On one side of a robot's wrist, a trunnion carries the tilting housing in its bearing and turns it with up to 370 N m. Distances run outward from the wrist's centre. The housing's joint face lies at 31.5 mm, in an 80 mm pilot bore 2.5 mm deep; on a 71 mm circle it has M5 threads at ±68, ±109, ±126 and ±143° from the tool's direction, and solid metal from ±75 to ±100°. An 80 mm lip seal runs at 37 to 44 mm, and an 80 × 100 bearing sits at 45 to 55 mm in a bore through which everything must enter from outside. The driving bevel wheel seats at 68 mm on a 30 mm pilot, with eight M6 clearance holes and four 6 mm holes on a 44 mm circle through its 8 mm web. Inside the housing a gear's rim reaches out to 36 mm, 23 to 35 mm toward the tool. 1,200 a year, in oil.

One turned piece of 42CrMo4 links wheel, bearing and housing. An 80 mm seat, ground for seal and bearing, runs from the joint face to 55 mm. An 86 mm flange to 62 mm shoulders the bearing and still passes the 100 mm bore. Then come a 56 mm seat for the wheel at 68 mm and its 30 mm pilot.

The eight M5 screws, with sunk heads, can't be trusted with the torque: 80 kN × 0.12 × 35.5 mm is 340 N m, less than the 370. Four 5 mm dowels at ±82 and ±95° take it, at 2.6 kN or 133 N/mm² each. Their holes are drilled and reamed with the housing screwed on, so all four share the load; the two then stay a pair.

Eight M6 threads and four 6 mm pin holes take the wheel's torque. The inner face has a 62 mm recess, and an off-centre relief toward the tool, 37 mm from the centre, clears the gear's rim by 1 mm.

CAD program (OpenSCAD, mm):

```openscad
// Drive trunnion.

$fn = 96;

LEAD_IN = 0.6;  // chamfer on seats and shaft ends
SLIP = 0.03;  // off a pilot or shaft that slides in
K5 = 0.012;  // on a shaft under a bearing
PITCH = 1;  // M6
CLEAR = 5.5;  // M5
COUNTERBORE = 10;  // M5

GAP = 36;
TILT_SEAT = GAP + 9;
TILT_SIDE = GAP - 2;
TRUNNION_FACE = TILT_SIDE - 2.5;
TRUNNION_CIRCLE = 71;
TRUNNION_SPOTS = [68, 109, 126, 143];  // angles from -Y, to both sides
TRUNNION_DOWELS = [82, 95];  // the dowels take the torque between trunnion and housing
TRUNNION_DOWEL = 5;
TRUNNION_GRIP = 25.5;  // from the joint face to under the heads

CROWN_SEAT = 68;
CROWN_WEB = 8;
CROWN_CIRCLE = 44;
CROWN_BOLT = 6;
CROWN_BOLT_LENGTH = 16;
CROWN_PIN = 6;
TRUNNION_END = TILT_SEAT + 17;
GEAR_RECESS = [62, 38];  // diameter, level of its floor

BEARING_D = 80 + K5;
FLANGE_D = 86;
CROWN_SEAT_D = 56;
PILOT_D = 30 - SLIP;
PILOT_END = 75;

eps = 0.1;

module ring(count, circle, start = 0)
    for (k = [0 : count - 1])
        rotate(start + 360 * k / count) translate([circle / 2, 0]) children();

// Places on the trunnion's circle, in mirrored pairs about the YZ plane.
module trunnion_places(angles)
    for (s = [1, -1], a = angles)
        rotate(s * a - 90) translate([TRUNNION_CIRCLE / 2, 0]) children();

// A blind hole down from z = 0, with the drill's point at its bottom.
module drilled(d, depth) {
    point = d / 2 * tan(20);
    translate([0, 0, -depth]) cylinder(d = d, h = depth + eps);
    translate([0, 0, -depth - point]) cylinder(r1 = 0, r2 = d / 2, h = point);
}

module tapped(d, pitch, depth)
    rotate_extrude()
        polygon([
            [0, -depth - 2.5 * pitch - (d - pitch) / 2 * tan(20)],
            [(d - pitch) / 2, -depth - 2.5 * pitch],
            [(d - pitch) / 2, -depth],
            [d / 2, -depth],
            [d / 2, eps],
            [0, eps]
        ]);

module blank()
    rotate_extrude($fn = 192)
        polygon([
            // outside
            [BEARING_D / 2 - LEAD_IN, TRUNNION_FACE],
            [BEARING_D / 2, TRUNNION_FACE + LEAD_IN],
            [BEARING_D / 2, TILT_SEAT + 10],
            [FLANGE_D / 2 - LEAD_IN, TILT_SEAT + 10],
            [FLANGE_D / 2, TILT_SEAT + 10 + LEAD_IN],
            [FLANGE_D / 2, TRUNNION_END - LEAD_IN],
            [FLANGE_D / 2 - LEAD_IN, TRUNNION_END],
            [CROWN_SEAT_D / 2, TRUNNION_END],
            [CROWN_SEAT_D / 2, CROWN_SEAT - LEAD_IN],
            [CROWN_SEAT_D / 2 - LEAD_IN, CROWN_SEAT],
            [PILOT_D / 2, CROWN_SEAT],
            [PILOT_D / 2, PILOT_END - LEAD_IN],
            [PILOT_D / 2 - LEAD_IN, PILOT_END],
            [0, PILOT_END],
            // gear recess
            [0, GEAR_RECESS[1]],
            [GEAR_RECESS[0] / 2, GEAR_RECESS[1]],
            [GEAR_RECESS[0] / 2, TRUNNION_FACE + LEAD_IN],
            [GEAR_RECESS[0] / 2 + LEAD_IN, TRUNNION_FACE]
        ]);

// The screws' holes, and room for the rim of the gear inside the housing.
module trunnion_cuts() {
    trunnion_places(TRUNNION_SPOTS) {
        translate([0, 0, TRUNNION_FACE - eps])
            cylinder(d = CLEAR, h = TRUNNION_GRIP + 2 * eps);
        translate([0, 0, TRUNNION_FACE + TRUNNION_GRIP])
            cylinder(d = COUNTERBORE, h = TRUNNION_END - TRUNNION_FACE - TRUNNION_GRIP + eps);
    }
    translate([0, -7, TRUNNION_FACE - eps])
        cylinder(d = 60, h = GEAR_RECESS[1] - 1 - TRUNNION_FACE + eps, $fn = 192);
}

module drive_trunnion()
    difference() {
        blank();
        trunnion_cuts();
        translate([0, 0, CROWN_SEAT]) {
            ring(8, CROWN_CIRCLE, 22.5)
                tapped(CROWN_BOLT, PITCH, CROWN_BOLT_LENGTH - CROWN_WEB + 2 * PITCH);
            ring(4, CROWN_CIRCLE)
                drilled(CROWN_PIN, CROWN_WEB + 1);
        }
        trunnion_places(TRUNNION_DOWELS)
            translate([0, 0, TRUNNION_FACE - eps])
                cylinder(d = TRUNNION_DOWEL, h = TRUNNION_END - TRUNNION_FACE + 2 * eps);
    }

drive_trunnion();
```
